The guard door of a cutting machine hangs on two hinges at the edge of a doorway in 3 mm sheet. Only a 27 mm strip of sheet remains beside the doorway there. This part backs that strip and receives the hinge screws.

Datum: the doorway's middle, on the sheet's inner face. The doorway is 318 wide and 578 high.

- Four M4 screws, 169.5 mm to the hinge side, at heights ±231.5 and ±256.5. They pass 5 mm of hinge and the sheet, and are 16 long.
- Free width behind the sheet: from 161 to 176 mm.
- A sloping plate passes 11 mm from the sheet, about 310 mm below the middle.
- The sheet is flat up to 395 mm above the middle.
- Door 4 kg; someone may lean on its handle with 200 N, 290 mm from the hinge axis.
- 60 a year.

Leaning on the handle pulls at the upper hinge with about 200 × 290 / 488 = 120 N, plus a little from the door's weight. The screws can bear that, but a 3 mm sheet offers an M4 thread only four turns, and the narrow strip would flex.

A flat bar of S235 solves both. At 14 × 10 mm it fits the 15 mm gap and stays clear of the sloping plate. Its bending stiffness, 14 × 10³/12 = 1170 mm⁴, is about 19 times that of the 27 × 3 strip alone.

I make it 780 long, so it runs about 100 mm past the doorway at each end. There it is welded to full-width sheet, and the strip no longer acts as a hinge itself.

The bar is sawn, then drilled and tapped M4 right through at the four places. Each screw gets 8 mm of thread.

The model, in FreeCAD:

```python
"""Hinge post."""

import FreeCAD as App
import Part
from FreeCAD import Vector

DOOR_W = 312
DOOR_H = 572
DOOR_T = 2
DOOR_GAP = 3
DOORWAY = (DOOR_W + 2 * DOOR_GAP, DOOR_H + 2 * DOOR_GAP)
HINGE_POST = (14, 10, 780)
HINGE_POST_X = -DOORWAY[0] / 2 - DOOR_T
HINGE_X = -(DOOR_W + DOOR_GAP) / 2
HINGE_Y = 244
HINGE_HOLE_X = 12
HINGE_HOLE_Y = 12.5


def drill(shape, d, z0, z1, at):
    holes = [Part.makeCylinder(d / 2, z1 - z0, Vector(x, y, z0)) for x, y in at]
    return shape.cut(holes)


def hinge_holes(side):
    return [(HINGE_X + side * HINGE_HOLE_X, i * HINGE_Y + j * HINGE_HOLE_Y) for i in (-1, 1) for j in (-1, 1)]


# it stiffens the narrow strip of hood, and takes the hinges' screws
width, depth, length = HINGE_POST
post = Part.makeBox(width, length, depth, Vector(HINGE_POST_X - width, -length / 2, -depth))
post = drill(post, 4, -depth, 0, hinge_holes(-1))

result = post
Part.show(result)
```
